We need the rigid half of a cuff that holds a measuring frame to the front of the leg just below the knee. Measure from the leg's upright axis. A foam liner, 4 mm thick and 26 mm high, lies inside the cuff over 100 degrees at the front, with its outer face at 53.5 mm radius.

In front, a flat pad 52 mm wide and 26 mm high meets the cuff 66 mm from the axis. Two M3 screws come through it 18 mm each side of the middle and reach 6 mm into the cuff. The pad has an upright groove, 8.4 mm wide and 1.7 mm deep, to locate it. Webbing 22 mm wide and 1.5 mm thick is sewn round the cuff at each side of the leg and pulled to 30 N, in any direction in plan. The leg enters from behind, and legs vary, so some spring is welcome. Make it light; 20 a year.

A half ring open to the rear lets the leg in and can flex to suit it. I make it 28 mm high in PETG, printed flat so that the arms bend along their layers.

The arms are 2.5 mm thick at the sides of the leg and thicken to about 3.8 mm where they meet the pad. The worst pull acts on the 57 mm line from there to the strap post: 30 × 57 = 1,710 N mm, over a section modulus of 68 mm³, gives 25 MPa. Printed PETG bears about 35.

Each arm ends in a 6 mm round post behind a slot 23 mm high and 5 mm wide, so the webbing turns on a smooth radius. Beside the slots the arm thickens inward to 4.25 mm.

The pad is hollow from below, 28 mm wide with a 1.8 mm front wall, to save mass. That leaves 2 mm of plastic beside each insert's hole. An 8 mm rib fits the locating groove.

The model, in CadQuery:

```python
"""Upper cuff."""

from math import cos, degrees, radians, sin
import cadquery as cq

INSERT_D = 4
INSERT_HOLE = 6.5
UPPER_PIVOT_X = -1
LINK_L = 35
PAD_W = 52
PAD_SCREW_Y = 18
PAD_SEAM = 1
PAD_KEY_W, PAD_KEY_H = 8, 1.5
PAD_POCKET_W, PAD_WALL = 28, 1.8  # the cuff's pad is hollow from below, between its inserts
UPPER_LEG_X, UPPER_CUFF_R, UPPER_TIPS = 100, 56, (-90, 90)
CUFF_H, CUFF_T, POST_D, STRAP_SLOT_W = 28, 2.5, 6, 5
CUFF_TAPER = 1.5  # the arms thicken by so much toward the shin
CUFF_TIP = (9, 15)  # so far from its post, a tip stands flush with it inside, and has run out into the arm
STRAP_SLOT_H = 23


def polar(radius, angle):
    return radius * cos(radians(angle)), radius * sin(radians(angle))


def band(inner, outer, height, angle, sweep):
    """A piece of a ring of rectangular section, revolved from that angle."""
    return (
        cq.Workplane("XZ")
        .moveTo((inner + outer) / 2, 0)
        .rect(outer - inner, height)
        .revolve(sweep, (0, 0, 0), (0, 1, 0))
        .rotate((0, 0, 0), (0, 0, 1), angle)
    )


def both(half):
    return -half, half


radius = UPPER_CUFF_R
tips = UPPER_TIPS
pad_face = UPPER_PIVOT_X + LINK_L - UPPER_LEG_X

middle, (near, far) = radius - CUFF_T / 2, tips
slot = degrees((POST_D / 2 + STRAP_SLOT_W) / middle)

pad = (
    cq.Workplane("XY", origin=(pad_face, 0, 0))
    .box(-pad_face, PAD_W, CUFF_H, centered=(False, True, True))
    .edges("|Z and <X")
    .chamfer(PAD_SEAM)
)
key = cq.Workplane("XY", origin=(pad_face - PAD_KEY_H / 2, 0, 0)).box(PAD_KEY_H, PAD_KEY_W, CUFF_H)
ring = (
    cq.Workplane("XY", origin=(-CUFF_TAPER / 2, 0, 0))
    .slot2D(CUFF_TAPER + 2 * radius, 2 * radius)
    .extrude(CUFF_H / 2, both=True)
    .union(pad)
    .union(key)
    .cut(cq.Workplane("XY").circle(radius - CUFF_T).extrude(CUFF_H / 2, both=True))
)

for angle, side in zip(tips, both(1)):
    flush, end = (angle + side * degrees(length / middle) for length in CUFF_TIP)
    tip = [polar(middle, angle), polar(middle - POST_D / 2, angle), polar(middle - POST_D / 2, flush), polar(middle, end)]
    ring = ring.union(cq.Workplane("XY").polyline(tip).close().extrude(CUFF_H / 2, both=True))

pocket = (
    cq.Workplane("XY", origin=(pad_face + PAD_WALL, 0, -CUFF_H / 2))
    .box(-pad_face / 2, PAD_POCKET_W, CUFF_H - PAD_WALL, centered=(False, True, False))
    .cut(cq.Workplane("XY").circle(radius).extrude(CUFF_H, both=True))
)
ring = ring.cut(pocket)

for height, more in ((CUFF_H, 0), (STRAP_SLOT_H, slot)):
    ring = ring.cut(band(middle - POST_D, middle + POST_D, height, near - more, far - near + 2 * more))

posts = (
    cq.Workplane("XY")
    .pushPoints([polar(middle, angle) for angle in tips])
    .circle(POST_D / 2)
    .extrude(CUFF_H / 2, both=True)
)
inserts = (
    cq.Workplane("YZ", origin=(pad_face, 0, 0))
    .pushPoints([(y, 0) for y in both(PAD_SCREW_Y)])
    .circle(INSERT_D / 2)
    .extrude(INSERT_HOLE)
)

result = ring.union(posts).cut(inserts)
```
